Small steel-pin gearbox, second mesh: please design the pinion that carries drive up from a plastic wheel to a brass one. Datum is the top of the fixed boss under it, on the axis.

It turns freely on a hardened 1.5 mm pin at up to 2,680 rpm, greased. The plastic wheel is moulded round it between 0.05 and 1.25 and must neither turn nor slide on it. The brass wheel has 50 teeth, module 0.3, 20 degrees, profile shift -0.4; its axis is 9.0 mm away and its face spans 1.75 to 3.25. Another gear on the same pin starts at 3.8. The pinion passes 17 mN m at stall, in both directions. We build 100,000 gearboxes a year with one of these in each.

The centre distance gives 2 x 9.0 / 0.3 = 60 teeth, so this pinion has 10, with a +0.4 shift to match the wheel. At stall a tooth carries 17 / 1.5 = 11 N. Free-cutting steel takes that, and turns and hobs fast from bar.

One set of teeth, 3.7 mm long, does both jobs: the upper part drives the brass wheel, and the lower part keys the plastic. The teeth alone would let the wheel slide along, so I turn a groove 0.4 mm wide through their tips, down to 3.0 mm diameter, halfway up the wheel's 1.2 mm. The plastic fills it.

The bore is reamed to 1.53 mm for 0.03 play on the pin, with a small lead-in at each end so that it drops on easily. The root is 2.49 mm across, which leaves a 0.48 mm wall.

The part in CadQuery (millimetres):

```python
"""First pinion. Heights count from its underside, which stands 0.05 above the top of the boss."""

from math import acos, cos, pi, radians, sin, tan
import cadquery as cq

FIRST_PINION = (0.3, 10, 0.4)
PRESSURE_ANGLE = 20
PIN_BORE = 1.53
FIRST_FACE = 1.2
FIRST_H = 3.7
FIRST_GROOVE_D = 3.0
FIRST_GROOVE_W = 0.4
BORE_LEAD_IN = 0.1


def tip_d(gear):
    module, count, shift = gear
    return module * (count + 2 + 2 * shift)


def teeth(gear):
    """The outline of an involute gear, with a tooth on +x."""
    module, count, shift = gear
    alpha = radians(PRESSURE_ANGLE)
    pitch_r, tip_r = module * count / 2, tip_d(gear) / 2
    base_r, root_r = pitch_r * cos(alpha), tip_r - 2.25 * module
    thickness = module * (pi / 2 + 2 * shift * tan(alpha))

    def polar(r, angle):
        return r * cos(angle), r * sin(angle)

    def flank(r, side, turn):
        roll = acos(min(base_r / r, 1))
        angle = thickness / (2 * pitch_r) + tan(alpha) - alpha - tan(roll) + roll
        return polar(r, turn + side * angle)

    start_r = max(base_r, root_r)
    radii = [start_r + (tip_r - start_r) * k / 4 for k in range(5)]
    step = 2 * pi / count
    outline = cq.Workplane("XY").moveTo(*flank(root_r, -1, 0))
    for k in range(count):
        turn = k * step
        outline = (
            outline.lineTo(*flank(start_r, -1, turn))
            .spline([flank(r, -1, turn) for r in radii[1:]], includeCurrent=True)
            .threePointArc(polar(tip_r, turn), flank(tip_r, 1, turn))
            .spline([flank(r, 1, turn) for r in radii[-2::-1]], includeCurrent=True)
            .lineTo(*flank(root_r, 1, turn))
            .threePointArc(polar(root_r, turn + step / 2), flank(root_r, -1, turn + step))
        )
    return outline.close()


def pinion_bore(d, height):
    """A pinion's bore, with a lead-in at both ends."""
    r = d / 2
    return (
        cq.Workplane("XZ")
        .polyline([
            (0, 0),
            (r + BORE_LEAD_IN, 0),
            (r, BORE_LEAD_IN),
            (r, height - BORE_LEAD_IN),
            (r + BORE_LEAD_IN, height),
            (0, height),
        ])
        .close()
        .revolve(360, (0, 0, 0), (0, 1, 0))
    )


# the wheel's plastic fills this groove, and can't slide
groove = (
    cq.Workplane("XY")
    .workplane(offset=FIRST_FACE / 2)
    .circle(tip_d(FIRST_PINION))
    .circle(FIRST_GROOVE_D / 2)
    .extrude(FIRST_GROOVE_W / 2, both=True)
)

result = (
    teeth(FIRST_PINION)
    .extrude(FIRST_H)
    .cut(groove)
    .cut(pinion_bore(PIN_BORE, FIRST_H))
)
```
